The saddle ties a cross beam to the guide under each of its ends. Datum: the beam's front face, on the guide's centre line, at the height of the guide's flat top.

The beam is a bar 10 mm thick and 45 mm high, standing on edge with its underside 6 mm up. Its back has two M5 threads, 24 mm apart and 29 mm up. The guide's top has four M4 threads on a 28 x 21 mm pattern (across x along the travel), centred 16 mm in front of the datum. Two 3 mm dowels, 28 mm apart, stand 4 mm out of it, 5 mm behind the datum; their spacing varies slightly.

Other parts leave 22 mm to each side, 20 mm behind and, up to 11 mm above the datum, 39 mm in front. If the head jams, the beam twists the saddle about the vertical with 44 N m. Make 200 a year, all the same.

An L shape suits a bar on edge: a 6 mm foot under it and an 8 mm upright behind it. Floor and wall of the seat are milled together, so the beam stands square to the guide. The piece is 42 mm wide, 52 mm long and 51 mm high, in 6061-T6.

The 44 N m tries to peel the beam off the upright. Tipping about the upright's edge, the farther M5 screw pulls with about 1240 N, some 87 MPa in its thread, which is modest. The screw heads are sunk 5.2 mm into the upright.

For the dowels, one hole in the foot is round and the other oblong, 3.03 x 4.03 mm. The round one places the saddle, and the oblong one sets it square whatever the exact spacing. The four M4 screws have 4.5 mm clearance holes.

The model, in FreeCAD:

```python
"""Saddle."""

import FreeCAD as App
import Part
from FreeCAD import Vector

CLEARANCE = {3: 3.4, 4: 4.5, 5: 5.5}
COUNTERBORE = {3: 6, 4: 8, 5: 10}
HEAD_SINK = {3: 3, 4: 4.4, 5: 5.2}
DOWEL_D = 3
DOWEL_L = 8
DOWEL_PILOT = 2.8
DOWEL_DEPTH = DOWEL_L / 2 + 0.5
DOWEL_SLOT_W, DOWEL_FLOAT = 3.03, 0.5  # one dowel of each pair floats along their line, in an oblong hole
BEAM_T, BEAM_H, BEAM_Z = 10, 45, 35
SADDLE_W, SADDLE_FOOT, SADDLE_OUT, UPRIGHT_T = 42, 6, 34, 8
SADDLE_Z, SADDLE_BACK = BEAM_Z - SADDLE_FOOT, -BEAM_T - UPRIGHT_T
GUIDE_OUT, SADDLE_HOLES = 16, (28, 21)
SADDLE_DOWELS = [(e * SADDLE_HOLES[0] / 2, -BEAM_T / 2) for e in (-1, 1)]  # under the beam
UPRIGHT_HOLES, UPRIGHT_HOLE_Z = 24, 58
Y = Vector(0, 1, 0)
Z = Vector(0, 0, 1)
ENDS = (-1, 1)


def grid(dx, dy, z=0, y=0):
    return [Vector(i * dx / 2, y + j * dy / 2, z) for i in ENDS for j in ENDS]


def block(x, y, z):
    """A box between limits; a single number is a width about 0."""
    spans = [v if isinstance(v, tuple) else (-v / 2, v / 2) for v in (x, y, z)]
    return Part.makeBox(*(b - a for a, b in spans), Vector(*(a for a, b in spans)))


def drill(shape, points, normal, d, depth):
    """Holes from points on a face with this outward normal."""
    for p in points:
        shape = shape.cut(Part.makeCylinder(d / 2, depth, p, -normal))
    return shape


def counterbore(shape, points, normal, size, depth):
    shape = drill(shape, points, normal, CLEARANCE[size], depth)
    return drill(shape, points, normal, COUNTERBORE[size], HEAD_SINK[size])


def dowel_holes(shape, points, normal, pilot_depth):
    """Reamed for half a dowel; the pilot hole runs deeper."""
    shape = drill(shape, points, normal, DOWEL_D, DOWEL_DEPTH)
    return drill(shape, points, normal, DOWEL_PILOT, pilot_depth)


def dowel_pair(shape, points, normal, pilot_depth):
    """Slips over two dowels, whatever their distance: the oblong hole at the first sets the piece square, and the round one at the second places it."""
    first, second = points
    shape = dowel_holes(shape, [second], normal, pilot_depth)
    along = (second - first).normalize()
    end = along * (DOWEL_SLOT_W / 2)
    side = along.cross(normal) * (DOWEL_SLOT_W / 2)
    a, b = first - along * DOWEL_FLOAT, first + along * DOWEL_FLOAT
    slot = Part.Wire([
        Part.LineSegment(a + side, b + side).toShape(),
        Part.Arc(b + side, b + end, b - side).toShape(),
        Part.LineSegment(b - side, a - side).toShape(),
        Part.Arc(a - side, a - end, a + side).toShape(),
    ])
    return shape.cut(Part.Face(slot).extrude(normal * -DOWEL_DEPTH))


saddle = block(SADDLE_W, (SADDLE_BACK, SADDLE_OUT), (0, SADDLE_FOOT))
saddle = saddle.fuse(block(SADDLE_W, (SADDLE_BACK, -BEAM_T), (0, SADDLE_FOOT + BEAM_H))).removeSplitter()
saddle = drill(saddle, grid(*SADDLE_HOLES, SADDLE_FOOT, GUIDE_OUT), Z, CLEARANCE[4], SADDLE_FOOT)
saddle = dowel_pair(saddle, [Vector(x, y, 0) for x, y in SADDLE_DOWELS], -Z, SADDLE_FOOT)
saddle = counterbore(saddle, [Vector(e * UPRIGHT_HOLES / 2, SADDLE_BACK, UPRIGHT_HOLE_Z - SADDLE_Z) for e in ENDS], -Y, 5, UPRIGHT_T)

result = saddle.removeSplitter()
Part.show(result)
```
